This part closes the 267 mm opening in the side of a rover wheel, to keep dust and stones off the hub. It lies in a round recess, 297 mm across and 4 mm deep from the wheel's side face, with four M4 threads on a 282 mm circle. Inside, the hub's screws end at least 70 mm below the recess floor. Outside it may stand at most 10 mm beyond the side face, because the rover passes close to rock walls. It turns at up to 12 rpm and carries no load except knocks from loose stones, in vacuum and down to −55 °C. The yearly need is sixteen.

Knocks on a thin cover of this span call for shape rather than thickness. I dish 2 mm 5052 sheet instead of leaving it flat. From a flat rim it rises as a shallow cone, steepens briefly at a crease near radius 105 mm, and then climbs gently to the centre. The top is 11 mm above the recess floor, or 7 mm beyond the wheel's side, within the 10 allowed.

The rim is 296 mm across for the 297 mm recess and 14 mm wide, which covers the seat and carries the four 4.5 mm holes. On 2 mm of sheet, a 2.2 mm button head ends about level with the wheel's side, so rock doesn't catch it.

The shape is round throughout, so it is spun over one turned former. Sixteen a year would not pay for a pair of press dies. The holes are drilled in a jig.

CAD program (OpenSCAD, mm):

```openscad
// Hub cap.

$fn = 360;

CLEAR_M4 = 4.5;  // ISO 273
HUB_CAP_D = 296;
HUB_CAP_T = 2;
HUB_CAP_CREASE = 105;
HUB_CAP_BOLTS = [282, 4, 45];
eps = 0.01;

// Places on a bolt circle [diameter, count, first angle].
module circle_of(pattern, z) {
    for (k = [0 : pattern[1] - 1])
        rotate([0, 0, pattern[2] + 360 * k / pattern[1]])
            translate([pattern[0] / 2, 0, z])
                children();
}

HUB_CAP = [
    [0, 9],
    [HUB_CAP_CREASE - 3, 7.5],
    [HUB_CAP_CREASE + 3, 5],
    [HUB_CAP_BOLTS[0] / 2 - 7, 0],
    [HUB_CAP_D / 2, 0]
];  // its inner face

difference() {
    rotate_extrude()
        polygon(concat(
            HUB_CAP,
            [for (i = [len(HUB_CAP) - 1 : -1 : 0]) HUB_CAP[i] + [0, HUB_CAP_T]]
        ));

    circle_of(HUB_CAP_BOLTS, -eps)
        cylinder(d = CLEAR_M4, h = HUB_CAP_T + 2 * eps);
}
```
